Design the cylindrical wall of an oil separator for compressed helium. Heights are from its lower end, angles anticlockwise from the gas inlet, seen from above.

- Two dished steel heads close it, with their rims 200 mm apart. They are 110 mm outside and 4 mm thick, with a 2 mm weld bevel.
- At each joint a split backing ring, 102.7 mm outside and 9 mm high, lies half in the head and half in this part.
- Gas inlet boss: spigot 15.8 mm, at 0° and 18 mm up.
- Gas branch boss: spigot 15.8 mm, at 90° and 160 mm up.
- Oil drain boss: spigot 9.8 mm, at 30° and 18 mm up.
- Inside, a filter element hangs from a lid 101.8 mm across, 184 mm up.
- The safety valve limits the pressure to 26 bar.
- It holds helium and compressor oil, and stands indoors.
- Yearly need: 300.

This is a pressure wall that must be welded to steel heads and bosses, so I take S235 tube, 110 by 4 mm, sawn to 200. It matches the heads, and its 102 mm bore takes the element's lid with 0.1 mm all round.

At 26 bar the hoop stress is 38 MPa at the bored ends (2.6 × 103 / 7) and 33 in the full wall (2.6 × 102 / 8). Even tripled at the edge of a hole, the latter is about 100 MPa, against a yield of 235.

Each end is bored to 103 mm for 5 mm, which takes the ring's 4.5 mm half. The ring then centres the head and backs the weld. A short cone leads from this seat into the bore. Outside, a 2 mm bevel meets the head's own, and the two form the weld groove.

The holes are 16, 16 and 10 mm, 0.2 mm over their spigots. The lower gas hole starts 10 mm from the end, clear of the ring, which reaches 4.5 mm in.

CAD program (CadQuery, mm):

```python
"""Separator tube."""

import math
import cadquery as cq

GAS_BOSS, OIL_BOSS = (20, 16), (14, 10)  # collar, and the hole in the wall
WELD_BEVEL = 2
RING_SEAT = 1
RING_SEAT_L = 5
VESSEL_D, VESSEL_T, VESSEL_Z, VESSEL_L = 110, 4, 119, 200
VESSEL_BORE = VESSEL_D - 2 * VESSEL_T
LOW_Z = 137
BRANCH_Z = 279
DRAIN_ANGLE = 30


def polar(r, angle, z=0):
    return cq.Vector(r * math.cos(math.radians(angle)), r * math.sin(math.radians(angle)), z)


def turned(*corners):
    """A section given as diameter, height, revolved about z."""
    return cq.Workplane("XZ").polyline([(d / 2, z) for d, z in corners]).close().revolve(360, (0, 0, 0), (0, 1, 0))


SEPARATOR_PORTS = [(GAS_BOSS[1], 0, LOW_Z - VESSEL_Z), (GAS_BOSS[1], 90, BRANCH_Z - VESSEL_Z), (OIL_BOSS[1], DRAIN_ANGLE, LOW_Z - VESSEL_Z)]


def wall_hole(d, tube_d, angle, z):
    plane = cq.Plane(origin=polar(tube_d / 2 + 1, angle, z), xDir=(0, 0, 1), normal=polar(-1, angle))
    return cq.Workplane(plane).circle(d / 2).extrude(12)


def bevelled(d, length):
    """The outside of a tube, with a weld bevel at each end."""
    return [(d - 2 * WELD_BEVEL, 0), (d, WELD_BEVEL), (d, length - WELD_BEVEL), (d - 2 * WELD_BEVEL, length)]


def ring_seat(tube_bore, end, way):
    """From a tube's end inward; a short cone leads into the bore."""
    return [(tube_bore + RING_SEAT, end), (tube_bore + RING_SEAT, end + way * RING_SEAT_L), (tube_bore, end + way * (RING_SEAT_L + RING_SEAT))]


tube = turned(*ring_seat(VESSEL_BORE, 0, 1)[::-1], *bevelled(VESSEL_D, VESSEL_L), *ring_seat(VESSEL_BORE, VESSEL_L, -1))
for d, angle, z in SEPARATOR_PORTS:
    tube = tube.cut(wall_hole(d, VESSEL_D, angle, z))

result = tube
```
